Inside a pure-gas valve, this ring holds a plastic seat, lets gas through and carries the clamped edge of three thin foils. It stands on a steel floor, the datum, in a 26.1 mm chamber. The foils' flat edge, 24 to 26 mm across, lies at 6.0 mm and is pressed down with 10 kN; both edge and floor must seal metal to metal against 10 bar and vacuum.

The seat is 9.06 mm across and 6.48 mm high, with a 10.5 mm flange 2.08 mm thick at its foot, to be squeezed by about 4 %. Gas leaves the seat under the foils and must reach a 4.6 mm outlet in the floor, 7.75 mm off the axis; the valve's narrowest passage is 12 mm². Shut, the foils form a bowl of 50 mm radius, lowest at 6.35 mm. If the seat gives 0.2 mm, something must catch them. The yearly need is 3,000.

The ring is wetted, so it is 316L, turned and drilled, then electropolished and passivated.

Flat sealing faces would spread 10 kN too thin. The rim therefore ends in two round beads of 0.5 mm radius on a 25 mm circle. Bedded in 0.2 mm wide, each bears up to 10,000 / (π × 25 × 0.2) = 640 MPa. Each bead is cut in one chucking, to keep it true all round.

The web runs from 2.0 to 5.2 mm, clear of the floor, so only the lower bead and the seat's flange touch down there. The 2 mm space below is the gallery to the outlet, and squeezes the flange by 4 %. Eight 3 mm holes on a 17 mm circle pass 57 mm², nearly five times the narrowest passage, with 3.5 mm of metal between them.

Round the 9 mm bore a steel ring rises to 6.35 mm. The foils pass 0.2 mm above its inner edge, so it catches them only when the seat has given that much.

CAD program (build123d, mm):

```python
"""Seat holder."""

from build123d import *

FINE_BREAK = 0.15
SEAT_D = 9
RIM_D, RIM_BORE, RIM_H = 26, 24, 6  # the rim ends in two round beads, which bed in 0.2 wide under 10 kN
GALLERY_H, WEB_TOP = 2, 5.2  # only the lower bead stands on the body's floor
STOP_D, STOP_H = 11, 6.35  # steel ring that catches the foils once the seat has given 0.2
FLOW_HOLES, FLOW_D, FLOW_CIRCLE = 8, 3, 17


def outline(corners):
    """Corners (diameter, z) or (diameter, z, chamfer) of a turned contour, as points (radius, z)."""
    points = [Vector(c[0] / 2, c[1]) for c in corners]
    result = []
    for i, (point, corner) in enumerate(zip(points, corners)):
        sides = (points[i - 1], points[(i + 1) % len(points)])
        result += [point + (side - point).normalized() * corner[2] for side in sides] if corner[2:] else [point]
    return [(p.X, p.Y) for p in result]


def half_section(corners):
    with BuildSketch(Plane.XZ) as sketch:
        Polygon(*outline(corners), align=None)
    return sketch.sketch


BEAD_D, BEAD_R = (RIM_D + RIM_BORE) / 2, (RIM_D - RIM_BORE) / 4
HOLDER_INSIDE = [(RIM_BORE, GALLERY_H), (SEAT_D, GALLERY_H, FINE_BREAK), (SEAT_D, STOP_H)]

with BuildPart() as holder:
    revolve(half_section([*HOLDER_INSIDE, (STOP_D, STOP_H), (STOP_D, WEB_TOP), (RIM_BORE, WEB_TOP)]))  # web and stop ring
    with BuildSketch(Plane.XZ):  # beaded rim
        with Locations((BEAD_D / 2, RIM_H / 2)):
            SlotOverall(RIM_H, 2 * BEAD_R, rotation=90)
    revolve()
    with PolarLocations(FLOW_CIRCLE / 2, FLOW_HOLES):
        Hole(FLOW_D / 2)

result = holder.part
```
